This arm ends both strokes of a switch's main shaft by carrying two striking shoes against rubber buffers. We need 2,000 a year.

Datum: the axis of the 30 mm steel shaft. Both buffers are 42 mm across, centred 62 mm out at 0° and 212°, anticlockwise. The shaft turns 58.3° clockwise from open to closed.

With the shaft open, the shoes' striking faces lie on radii at -19.8° and -69.9°. Each shoe is steel, 6 mm thick, runs from radius 44 to 68, and lies between those two radii.

Along the shaft, count from the end face of the 44 mm bearing boss. The shoes reach from 7.5 mm behind it to 8.5 mm in front. The next crank starts at 23 mm. The arm also locates the shaft endwise on that face, with 0.5 mm of play.

The harder blow is 13 J into 1,300 N/mm, which gives 5.8 kN at radius 58. Indoors, 2,000 operations.

Two blows from opposite sides, 50° apart, suit one fan better than two separate arms: each flank backs its own shoe, and the whole width resists either blow.

I cut it from 8 mm S355 plate by laser. It needs no bend and no machining, and it is welded to the shaft and painted. The 30.2 mm bore slips over the shaft, inside a 42 mm hub. From radius 44 each flank runs 6 mm behind its striking face, so the shoe sits flat on the edge.

The section to watch is where the neck leaves the hub, 18 mm from the axis and about 26.6 mm wide. 5.8 kN x 42 mm / (8 x 26.6² / 6) = 258 MPa. The shoe's middle lies 4 mm off the arm's mid-plane; with that and the direct load it comes to about 305 MPa, against a yield of 355. The inner corners there have a 4 mm radius, those at the foot of the shoes 8 mm.

At 8 mm thick and 0.5 mm off the boss, the arm ends flush with the shoes. The weld to the shaft goes on the side away from the boss, which leaves the locating face clean.

The model, in FreeCAD:

```python
"""Stop arm."""

import FreeCAD as App
import Part
from FreeCAD import Vector
from math import acos, asin, atan2, cos, degrees, dist, hypot, radians, sin

SHAFT_D = 30
SHAFT_Z = 70
WELD_BORE = SHAFT_D + 0.2
MAIN = (65, SHAFT_Z)
HINGE = (-35, 264)
ROD_ARM = 75
BLADE_CLOSED = 1  # the closed blades rest at this angle, which leaves them room to overrun
ROD_L = 252
CRANK_R = 80
CRANK_OPEN = 30
STOP_R = 62
CLOSED_STOP_AT = 212
STOP_ARM_T = 8
SHOE_FROM = 44
SHOE_L = 24
SHOE_T = 6
BUFFER_D = 42
ORIGIN = (0, 0)


def polar(r, angle, about=ORIGIN):
    return about[0] + r * cos(radians(angle)), about[1] + r * sin(radians(angle))


def heading(a, b):
    return degrees(atan2(b[1] - a[1], b[0] - a[0]))


def swung(point, angle, to=ORIGIN):
    """A point of a piece that is turned by angle and has its origin at to."""
    return polar(hypot(*point), heading(ORIGIN, point) + angle, to)


def arm_angle(pivot, arm, end, link, side):
    """The angle of an arm whose tip is linked to end."""
    d = dist(pivot, end)
    return heading(pivot, end) + side * degrees(acos((arm**2 + d**2 - link**2) / (2 * arm * d)))


def shaft_angle(blade):
    return CRANK_OPEN - arm_angle(MAIN, CRANK_R, polar(ROD_ARM, blade, HINGE), ROD_L, -1)


MAIN_SWING = shaft_angle(BLADE_CLOSED)
BUFFER_HALF = degrees(asin(BUFFER_D / 2 / STOP_R))
SHOES = ((CLOSED_STOP_AT + MAIN_SWING + BUFFER_HALF, 1), (-BUFFER_HALF, -1))  # the angle of each face, and the side on which the arm lies


def fillet_uprights(shape, reach, r):
    """Round the upright edges that stand at a distance of reach from the shaft's axis."""
    edges = []
    for e in shape.Edges:
        c = e.CenterOfMass
        if abs(c.z) < 1e-3 and abs(hypot(c.x, c.y) - reach) < 1e-3:
            edges.append(e)
    return shape.makeFillet(r, edges)


def make_stop_arm():
    """A fan between two buffers: the shoe on one flank ends the opening stroke, that on the other the closing stroke.
    It is drawn with the shaft open; z = 0 is the arm's mid-plane, 4.5 mm in front of the boss's end face."""
    flank = ((15, -8), (SHOE_FROM - 2, SHOE_T), (SHOE_FROM + SHOE_L, SHOE_T))
    closing, opening = ([swung((u, side * v), angle) for u, v in flank] for angle, side in SHOES)
    points = [Vector(x, y, -STOP_ARM_T / 2) for x, y in closing + opening[::-1]]
    fan = Part.Face(Part.makePolygon(points + points[:1])).extrude(Vector(0, 0, STOP_ARM_T))

    # the hub is turned so that its seam lies within the fan
    hub = Part.makeCylinder(21, STOP_ARM_T, Vector(0, 0, -STOP_ARM_T / 2))
    hub.rotate(Vector(0, 0, 0), Vector(0, 0, 1), -45)
    arm = hub.fuse(fan).removeSplitter()

    arm = fillet_uprights(arm, 21, STOP_ARM_T / 2)
    arm = fillet_uprights(arm, hypot(*flank[1]), 8)
    arm = fillet_uprights(arm, hypot(*flank[2]), 2)

    bore = Part.makeCylinder(WELD_BORE / 2, 2 * STOP_ARM_T, Vector(0, 0, -STOP_ARM_T))
    return arm.cut(bore)


result = make_stop_arm()
Part.show(result)
```
